Please design the inner lid of a robot mower's sealed chassis, 60,000 a year. It must keep out hose jets and let radio through. Datum: ground under the front axle, x forward, y left, z up, in mm.

The chassis rim is at z 160. Its 3 mm high sealing tongue runs round x −322 to 146, y ±125. Screws come up at (±52, ±136), (122, ±130), (152, ±77), (−157, ±136), (−250, ±136) and (−309, ±111). The outer shell rests at (137, ±143, 190), (−185, ±152, 208) and (−341, ±40, 200).

An 8 mm shaft turns through at (−46, −65.5). On top sit a 39 x 57 stop button at (−73, 72) and a 64 x 62 keypad at (−16, 72); their board hangs at z 229. Inside go a 72 mm satellite antenna at (−218, 0, 212) and a 36 mm loudspeaker at (62, 0). The camera stands at z 190, held by screws at (126, ±41), its cable at (124, 0). The wires of the dial's lamp pass the roof at (−97.5, −35.8). Both leads have sealing grommets for 12 mm holes.

One moulding has to seal a long rim and carry everything on top, so I choose PC-ABS. It shrinks little, stays flat and doesn't block radio. The wall is 3 mm.

A groove over the tongue has its floor at z 166.5. A 5 mm sponge ring in it is squeezed to 3.5 mm, or by 30%. The fourteen rim screws go into blind bosses outside the groove, so none opens a path for water.

The roof rises in steps: 190 at the nose for the camera, 208 along the sides, 230 over the middle with the antenna, 241 under the button and 247 under the keypad. Six hollow posts outside the seal carry the shell.

Round the shaft, a raised boss holds a 22 mm lip seal above any standing water. The loudspeaker sounds through seven 3 mm holes, which need a waterproof membrane on top. Most inside corners between walls have 1.5 mm radii.

The model, in CadQuery:

```python
"""Lid."""

import math
import cadquery as cq

DIAL = (-46, -65.5)
STOP = (-73, 72)
KEYPAD = (-16, 72)
PANEL_WALL = 2.6
LEDGE_Z = 220.5
SHELL_POSTS = [(137, 143, 190), (-185, 152, 208), (-341, 40, 200)]  # x, y and height of the seats on the lid
KEYPAD_SIZE, KEYPAD_TOP, KEY_PITCH = (64, 62), 250.3, 20
KEYS = [(18, k * KEY_PITCH) for k in (-1, 0, 1)]
PANE_AT = (-11, 0)
PANE_SIZE = (28, 50)
KEYPAD_WALL = 2
KEYPAD_ROOF = KEYPAD_TOP - KEYPAD_WALL
DECK_Z = KEYPAD_ROOF - 1.4  # the lid's deck carries window and mat, and squeezes the mat at its beads by 22%
PILOT_35 = 2.8
CLEAR_35 = 4
PILOT_29 = 2.35
PILOT_35_L = 14.2
CORNER_R, ROOT_R, RUN_OUT = 1.5, 0.8, 0.02  # inside corners of mouldings: between walls, and at the roots of ribs and bosses, which run out just under the wall's face
BOARD_T, GROMMET_HOLE = 1.6, 12
RIM_Z = 160
RIM_T = 3
TUB = [(150, 0, 600), (136, 125, 30), (-322, 125, 70), (-322, -125, 70), (136, -125, 30)]
RIM = [(165, 0, 615), (150, 143, 44), (-334, 143, 85), (-334, -143, 85), (150, -143, 44)]
SKIRT_SCREWS = [(-157, 136), (-250, 136), (-309, 111)]
BUMPER_SCREW = (152, 77)
RIM_SCREWS = [(52, 136), (-52, 136), (122, 130)]
GROMMETS = {"camera": (124, 0), "lamp": (-97.5, -35.8)}
LID_Z, LID_NOSE_Z, LID_DOME_Z, TURRET_Z, LID_WALL, GROOVE_Z = 208, 190, 230, 241, 3, 166.5
HOOD_SEAT = 1.1
HOOD_HOLE = 18
CHEEK_Y, CHEEK = 113, [(60, LID_NOSE_Z - 1), (60, 216.8), (91, 216.8), (117, LID_NOSE_Z + 2), (117, LID_NOSE_Z - 1)]  # walls that shut the wheel arches over the lid's nose
HOOD_SCREW, SPEAKER, ANTENNA, ANTENNA_Z = (126, 41), (62, 0), (-218, 0), 212
PANEL_BOARD = (-40, 71.5)
PANEL_BOARD_Z = 229
PANEL_BOARD_HOLES = (98, 48)
STOP_SPRING_Y, STOP_PIN_D, STOP_PIN_L = 17, 4.4, 8  # the pin is short and loose: pressed at an edge, the button rocks and can't jam
DIAL_SHAFT_D = 8
SIDE = cq.Location(cq.Plane.XZ())  # sketches of (x, z), extruded along -y


def box(x0, x1, y0, y1, r=0):
    return [(x0, y0, r), (x1, y0, r), (x1, y1, r), (x0, y1, r)]


def centred(at, size, r=0):
    return box(at[0] - size[0] / 2, at[0] + size[0] / 2, at[1] - size[1] / 2, at[1] + size[1] / 2, r)


def both(spots):
    """The spots and their mirror images on the right."""
    return [(x, side * y, *rest) for x, y, *rest in spots for side in (1, -1)]


def polar(r, angle, at=(0, 0)):
    return at[0] + r * math.cos(math.radians(angle)), at[1] + r * math.sin(math.radians(angle))


def circle_of(count, r, start=0, at=(0, 0)):
    return [polar(r, start + k * 360 / count, at) for k in range(count)]


def slope(degrees):
    return math.tan(math.radians(degrees))


def outline(corners, z=0, grow=0):
    """A closed outline through corners (x, y) or (x, y, radius), grown outward."""
    if sum(p[0] * q[1] - q[0] * p[1] for p, q in zip(corners, corners[1:] + corners[:1])) < 0:
        corners = corners[::-1]
    points, bends = [cq.Vector(c[0], c[1], z) for c in corners], []
    for k, (point, corner) in enumerate(zip(points, corners)):
        u, v = (point - points[k - 1]).normalized(), (points[(k + 1) % len(points)] - point).normalized()
        turn = math.atan2(u.cross(v).z, u.dot(v))
        point = point + cq.Vector(u.y + v.y, -u.x - v.x, 0) * (grow / (1 + u.dot(v)))
        r = max(corner[2] + (grow if turn > 0 else -grow), 0.3) if corner[2:] and corner[2] else 0
        leg = r * math.tan(abs(turn) / 2)
        bends.append((point - u * leg, point + (v - u).normalized() * (r / math.cos(turn / 2) - r), point + v * leg) if r else (point,))
    edges = []
    for bend, following in zip(bends, bends[1:] + bends[:1]):
        edges += [cq.Edge.makeThreePointArc(*bend)] if len(bend) > 1 else []
        edges.append(cq.Edge.makeLine(bend[-1], following[0]))
    return cq.Wire.assembleEdges(edges)


def stepped(corners, levels):
    """A solid through one outline, grown by so much at each level: (z, grow)."""
    return cq.Solid.makeLoft([outline(corners, z, grow) for z, grow in levels], True)


def pad(corners, z0, z1, draft=1.0, grow=0):
    """An extrusion from z0 that narrows toward z1 by its draft."""
    if not draft:
        return cq.Solid.extrudeLinear(cq.Face.makeFromWires(outline(corners, z0, grow)), cq.Vector(0, 0, z1 - z0))
    return stepped(corners, [(z0, grow), (z1, grow - abs(z1 - z0) * slope(draft))])


def turned(profile, at=(0, 0)):
    """A profile of (radius, z) or (radius, z, corner radius), revolved about an upright axis."""
    face = cq.Face.makeFromWires(outline(profile)).moved(SIDE)
    return cq.Solid.revolve(face, 360.0, cq.Vector(0, 0, 0), cq.Vector(0, 0, 1)).translate(cq.Vector(at[0], at[1], 0))


def post(d, z0, z1, at=(0, 0), draft=1.0):
    """A round boss or hole, d across at z0, that narrows toward z1."""
    return turned([(0, z0), (d / 2, z0), (d / 2 - abs(z1 - z0) * slope(draft), z1), (0, z1)], at)


def rod(d, z0, z1, at=(0, 0)):
    return post(d, z0, z1, at, 0)


def rib(a, b, thick, z0, z1, draft=0.6):
    side = cq.Vector(a[1] - b[1], b[0] - a[0], 0).normalized() * (thick / 2)
    return pad([(p[0] + k * side.x, p[1] + k * side.y) for p, k in ((a, 1), (b, 1), (b, -1), (a, -1))], z0, z1, draft)


def level(edges, *heights):
    return [edge for edge in edges if any(all(abs(edge.positionAt(t).z - z) < 1e-3 for t in (0, 0.4, 1)) for z in heights)]


def notches(solid, way=1):
    """The sharp inside corners of a solid. With way -1, those that it leaves where it is cut out."""
    found = []
    for edge in solid.Edges():
        faces = edge.ancestors(solid, "Face").Faces()
        if len(faces) != 2:
            continue
        middle = edge.positionAt(0.5)
        a, b = [face.normalAt(middle).normalized() for face in faces]
        # a step out of one face and back behind the other stays in the material only at an inside corner
        if a.cross(b).Length > 0.5 and solid.isInside(middle + (a - b) * 0.01) == (way > 0):
            found.append(edge)
    return found


def rounded(solid, r, *heights):
    """The solid with its edges at these heights rounded."""
    solid = solid.Solids()[0]
    return solid.fillet(r, level(solid.Edges(), *heights))


def boss(d, z0, z1, at=(0, 0), draft=1.0):
    """A post that grows out of a wall at z0, with a round root."""
    way, foot = math.copysign(1, z1 - z0), d / 2 + ROOT_R + 0.05
    sunk = z0 - way * RUN_OUT
    return turned([(0, z0 - way), (foot, z0 - way), (foot, sunk), (d / 2, sunk, ROOT_R), (d / 2 - abs(z1 - z0) * slope(draft), z1), (0, z1)], at)


def coved(r, solid, *others):
    """The solids as one, with the inside corners between them rounded."""
    whole = solid.fuse(*others).Solids()[0]
    return whole.fillet(r, notches(whole))


def pair(solid):
    return [solid, solid.mirror("XZ")]


def group(*shapes):
    """The solids of these shapes on one workplane."""
    return cq.Workplane("XY").newObject([s for shape in shapes for s in shape.Solids()])


def tube(outer, inner, z0, z1, at=(0, 0), draft=1.0):
    """A hollow boss that stands on z0: its outside narrows toward z1, and its hole toward z0."""
    lean = abs(z1 - z0) * slope(draft)
    return turned([(inner / 2 - lean, z0), (outer / 2 + lean, z0), (outer / 2, z1), (inner / 2, z1)], at)


def corners_of(at, size):
    return [(x, y) for x, y, _ in centred(at, size)]


def lid_body(wall=0):
    """The lid above its rim, or with a wall the room inside it."""
    nose = pad([(84, LID_Z + 5), (100, LID_NOSE_Z), (190, LID_NOSE_Z), (190, LID_Z + 5)], -140, 140, 0, wall).moved(SIDE)
    low = RIM_Z + 5 - 6 * (wall > 0)
    main = pad(TUB, low, LID_Z - wall, 1.5, -4.6 - wall + (RIM_Z + 5 - low) * slope(1.5)).cut(nose).Solids()[0]
    dome = pad(box(-268, 40, -92, 92, 45), LID_Z - 4, LID_DOME_Z - wall, 3, -wall)
    turret = pad(box(-100, 20, 36.5, 106.5, 10), LID_Z - 4, TURRET_Z - wall, 1, 0.6 - wall)
    if wall:
        main = main.fillet(CORNER_R, [edge for edge in notches(main, -1) if edge.Center().z > RIM_Z])
        return main.fuse(rounded(dome, CORNER_R, LID_DOME_Z - wall), rounded(turret, 1, TURRET_Z - wall))
    return coved(CORNER_R, main, rounded(dome, CORNER_R + LID_WALL, LID_DOME_Z), turret)


HOOD_GASKET = centred((0, 0), (26, 26), 8), centred((0, 0), (HOOD_HOLE, HOOD_HOLE), 4)

screws = both(RIM_SCREWS + SKIRT_SCREWS + [BUMPER_SCREW])
lid = group(coved(CORNER_R, pad(RIM, RIM_Z, RIM_Z + RIM_T, 0), pad(TUB, RIM_Z + 1, GROOVE_Z + LID_WALL, 2, 4.4), lid_body()))

roof, deck, deck_under = LID_DOME_Z - LID_WALL, centred(KEYPAD, KEYPAD_SIZE, 9), DECK_Z - PANEL_WALL
lid = lid.union(group(
    *[boss(7.5, RIM_Z + RIM_T, RIM_Z + PILOT_35_L + 2.2, at) for at in screws],
    pad(deck, TURRET_Z - 1, DECK_Z, 1, -KEYPAD_WALL - 0.1),  # the keypad is glued over the deck
))
lid = lid.union(group(*[
    part
    for x, y, z in both(SHELL_POSTS)
    for part in (
        post(14.6, RIM_Z, z, (x, y), 0.8),
        rib((min(max(x, -320), 125), min(max(y, -128), 128)), (x, y), 13, RIM_Z, RIM_Z + RIM_T, 0),
    )
]))
cheek = rib((CHEEK[0][0], CHEEK_Y), (CHEEK[-1][0], CHEEK_Y), 2.6, LID_NOSE_Z - 1, LEDGE_Z)
cheek = cheek.intersect(pad(CHEEK, -CHEEK_Y - 2, 2 - CHEEK_Y, 0).moved(SIDE))
lid = lid.union(group(*pair(cheek)))

lid = lid.cut(group(
    lid_body(LID_WALL),
    rounded(pad(deck, TURRET_Z - LID_WALL - 1.1, deck_under, 1, -KEYPAD_WALL - 2.08), 1, deck_under),
))
groove = pad(TUB, RIM_Z - 1, GROOVE_Z, 1.5, 1.7).cut(pad(TUB, RIM_Z - 2, GROOVE_Z + 1, -1.5, -4.7))
lid = lid.cut(group(rounded(groove, ROOT_R, GROOVE_Z)))  # the seal's groove
lid = lid.cut(group(
    *[post(PILOT_35, RIM_Z, RIM_Z + PILOT_35_L, at, 0.5) for at in screws],
    *[hole for x, y, z in both(SHELL_POSTS) for hole in (post(10, RIM_Z - 1, z - LID_WALL, (x, y), 0.8), rod(CLEAR_35, z - 4, z + 1, (x, y)))],
))

windows = group(pad(centred(PANE_AT, PANE_SIZE, 3), deck_under, DECK_Z, 0), *[rod(7.4, deck_under, DECK_Z, at) for at in KEYS])
lid = lid.cut(windows.translate((KEYPAD[0], KEYPAD[1], 0)))
marks = (KEYPAD_SIZE[0] / 2 - 0.2, TURRET_Z), (PANE_AT[0] + PANE_SIZE[0] / 2 + 2.6, DECK_Z)
gates = group(*[pad(centred((x, 0), (3, 6), 0.6), z, z - 0.7, 3) for x, z in marks])
lid = lid.cut(gates.translate((KEYPAD[0], KEYPAD[1], 0)))  # room for the gate marks of keypad and window

hanging = [(at, DECK_Z if at[0] > KEYPAD[0] else TURRET_Z, PANEL_BOARD_Z + BOARD_T) for at in corners_of(PANEL_BOARD, PANEL_BOARD_HOLES)]
hanging += [(at, LID_DOME_Z, ANTENNA_Z + 1) for at in circle_of(3, 31, 0, ANTENNA)]
lid = lid.union(group(
    *[post(6.4, z1 - 2, z0, at) for at, z1, z0 in hanging],
    *[boss(7.6, LID_NOSE_Z - LID_WALL, LID_NOSE_Z - PILOT_35_L - 2.2, at) for at in both([HOOD_SCREW])],
))
lid = lid.cut(group(
    *[post(PILOT_29, z0, z1 - 1.6, at, 0.5) for at, z1, z0 in hanging],
    *[post(PILOT_35, LID_NOSE_Z, LID_NOSE_Z - PILOT_35_L, at, 0.5) for at in both([HOOD_SCREW])],
))

lid = lid.union(group(
    boss(27, LID_DOME_Z, LID_DOME_Z + 7, DIAL),
    *[post(4.6, TURRET_Z - 1, TURRET_Z + 5, (STOP[0], STOP[1] + side * STOP_SPRING_Y)) for side in (-1, 1)],
))
lid = lid.union(group(post(STOP_PIN_D, TURRET_Z - 1, TURRET_Z + STOP_PIN_L, STOP, 0.55)))
lid = lid.cut(group(rod(22, LID_DOME_Z, LID_DOME_Z + 8, DIAL), rod(DIAL_SHAFT_D + 2, roof - 1, LID_DOME_Z, DIAL)))  # the seat of an 8 x 22 x 7 seal

lid = lid.union(group(tube(39.6, 36.4, LID_Z - 2, LID_Z - LID_WALL - 2.5, SPEAKER)))
lid = lid.cut(group(*[rod(3, LID_Z - 4, LID_Z + 1, at) for at in circle_of(6, 9, 0, SPEAKER) + [SPEAKER]]))

seat = pad(HOOD_GASKET[0], LID_NOSE_Z - HOOD_SEAT, LID_NOSE_Z, 0, 0.2).cut(pad(HOOD_GASKET[1], LID_NOSE_Z - HOOD_SEAT, LID_NOSE_Z, 0, -0.2))
lid = lid.cut(group(seat).translate((GROMMETS["camera"][0], GROMMETS["camera"][1], 0)))
lid = lid.cut(group(
    rod(GROMMET_HOLE, LID_NOSE_Z - 4, LID_NOSE_Z + 1, GROMMETS["camera"]),
    rod(GROMMET_HOLE, roof - 1, LID_DOME_Z + 1, GROMMETS["lamp"]),
))

result = lid
```
